Two small fans on each side of a robot blow through a slanted window, which needs a grille. Datum: the window's lower front corner, x rearward, z up.

The window's corners are (0, 0), (152, 15), (165, 75) and (12, 75), rounded with 8 mm. It is cut in a 1.5 mm panel that lies on the robot's side sheet. The sheet behind it has two 46 mm fan holes at (52, 42) and (112, 44). The grille lies on that sheet, glued to it, and may stand 3 mm out of the panel.

It must not throttle the fans, and must keep out a 12 mm test finger. It lives in sun and rain and carries no load. The window on the other side is the mirror image. 400 a year.

For 400 small slotted plates a year, printing avoids a mould, and ASA stands sunlight. A flat plate 3 mm thick prints without supports. It follows the window with a 0.3 mm gap all round and stands 1.5 mm out of the panel.

Twelve slots, each 6 mm wide, stop the 12 mm finger. They start 11.2 mm apart along x, each 1.1 mm higher than the last; with their lean that is 11.0 mm at any one height, which leaves bars of 5.0 mm. They lean about as much as the window's ends, and their lower ends climb with its bottom edge, so an even rim remains.

The plate lies straight on the fan holes, so only the slots in front of them pass air: 6/11.0 of 3,300 mm², or about 1,800 mm². That does throttle the fans, and whether enough air is left must be tested.

The slots go straight through and both faces are alike. Turned over, the same piece fits the mirrored window.

The part in build123d (millimetres):

```python
"""Vent grille, drawn lying flat. About the window's lower front corner: x rearward, y up (the brief's z), z through the thickness."""

from build123d import *

vent = [(166, 642, 8), (318, 657, 8), (331, 717, 8), (178, 717, 8)]
grille_t = 3
CUT = Mode.SUBTRACT


def outline(corners):
    """A face from corners (u, v) or (u, v, radius)."""
    with BuildSketch() as sketch:
        Polygon(*[c[:2] for c in corners], align=None)
        for u, v, *r in corners:
            if r and r[0]:
                fillet(sketch.vertices().sort_by_distance((u, v, 0))[0], r[0])
    return sketch.face()


def slab(plane, corners, height, mode=Mode.ADD):
    extrude(plane * outline(corners), amount=height, dir=plane.z_dir, mode=mode)


corners = [(x - vent[0][0], z - vent[0][1], r) for x, z, r in vent]
with BuildPart() as part:
    extrude(offset(outline(corners), -0.3, mode=Mode.PRIVATE), amount=grille_t, dir=(0, 0, 1))
    for k in range(12):
        x, z = 12 + 11.2 * k, 8 + 1.1 * k
        slab(Plane.XY, [(x, z), (x + 6, z), (x + 6 + (68 - z) / 6, 68), (x + (68 - z) / 6, 68)], grille_t, CUT)

result = part.part
```
